Two shear blades turn on each other about this part, and it also holds them face to face.

Measure from the outer face of the front blade, where the part seats. The front blade is 7 mm thick with a round 7 mm hole. The rear blade fills the next 7 mm; its hole is also 7 mm, but with two flats 6.1 mm apart. An M6 self-locking nut, 7 mm high, bears on the rear blade's far face. The user sets it with a spanner until the blades just drag, and the setting must survive 100,000 strokes of the front blade swinging to and fro.

The blades push sideways in opposite directions with up to 7,000 N, at 7 mm depth. Expect damp and little oil. Quantity: 100,000 a year.

The nut must not feel the front blade's swing, so the bolt has to stand still in the rear blade. Two flats on the shank, 5.99 mm across, key it in that hole. The front blade runs on the round parts of the 6.89 mm shank.

The plain shank is 12 mm long, so the shear plane at 7 mm cuts full metal: 7,000 N on 35 mm² is 200 MPa. The M6 thread starts at 13 mm, just ahead of the nut's seat at 14 mm, and the bolt ends at 22 mm, 1 mm beyond the nut.

I cold-head it in 23MnB4 boron steel, trim the head to a hexagon 10 mm across flats and 4 mm high, roll the thread, harden, and nickel-plate against damp. The top of the head has a shallow sunk field with six ribs.

CAD program (FreeCAD, mm):

```python
"""Pivot bolt."""

import FreeCAD as App
import Part
from FreeCAD import Vector
from math import cos, radians, sin, sqrt, tan

FIT = 0.11  # running clearance in a reamed hole, 0.1 once the screw is plated
BOLT_HOLE = 7
KEY_AF = 6.1
HEX_AF, HEX_H = 10, 4
FIELD_R, FIELD_DEPTH, DASH_W, DASH_FROM = 4.4, 0.25, 0.5, 2.2  # six radial ribs in the top of the bolt's head
BOLT_D, BOLT_PITCH, BOLT_L, SHANK_L = 6, 1, 22, 12  # M6; the shank runs well past the shear plane

Z_AXIS = Vector(0, 0, 1)


def revolved(profile):
    """A solid of revolution about Z from a half section (r, z)."""
    points = [Vector(r, 0, z) for r, z in profile]
    return Part.Face(Part.makePolygon([*points, points[0]])).revolve(Vector(0, 0, 0), Z_AXIS, 360)


def shank_profile(length, shoulder, shank_d, thread_d, pitch, rolled=True):
    """Half section (r, z) from the tip up to a shoulder; the thread, or its blank."""
    neck = (thread_d - 0.65 * pitch) / 2
    end = thread_d / 2 if rolled else neck
    run_out = [(end, -shoulder - pitch), (neck, -shoulder - pitch)] if rolled else []
    return [(0, -length), (end - 0.5, -length), (end, 0.5 - length), *run_out, (neck, -shoulder), (shank_d / 2, -shoulder)]


def hexagon(across, height):
    """A hexagon with its corners turned off."""
    corner, flat = across / sqrt(3), across / 2
    drop = (corner - flat) * tan(radians(30)) + 0.1
    turned = revolved([(0, 0), (corner + 0.1, 0), (corner + 0.1, height - drop), (flat - 0.1, height), (0, height)])
    corners = [Vector(corner * cos(radians(a)), corner * sin(radians(a)), 0) for a in range(0, 360, 60)]
    prism = Part.Face(Part.makePolygon([*corners, corners[0]])).extrude(Vector(0, 0, height))
    return prism.common(turned)


def bolt_profile(rolled=True):
    return [*shank_profile(BOLT_L, SHANK_L, BOLT_HOLE - FIT, BOLT_D, BOLT_PITCH, rolled), ((BOLT_HOLE - FIT) / 2, 0)]


def bolt_field():
    """The sunk field of the bolt's head, round its six ribs."""
    floor = HEX_H - FIELD_DEPTH
    rib = Part.makeBox(FIELD_R, DASH_W, FIELD_DEPTH, Vector(DASH_FROM, -DASH_W / 2, floor))
    ribs = [rib.rotated(Vector(0, 0, 0), Z_AXIS, angle) for angle in range(30, 390, 60)]
    return Part.makeCylinder(FIELD_R, FIELD_DEPTH, Vector(0, 0, floor)).cut(ribs)


# key flats
key_flats = [
    Part.makeBox(2, BOLT_HOLE, SHANK_L, Vector(way * ((KEY_AF - FIT) / 2 + 1) - 1, -BOLT_HOLE / 2, -SHANK_L))
    for way in (1, -1)
]

bolt = (
    revolved([*bolt_profile(), (0, 0)])
    .cut(key_flats)
    .fuse(hexagon(HEX_AF, HEX_H))
    .cut(bolt_field())
    .removeSplitter()
)

result = bolt
Part.show(result)
```
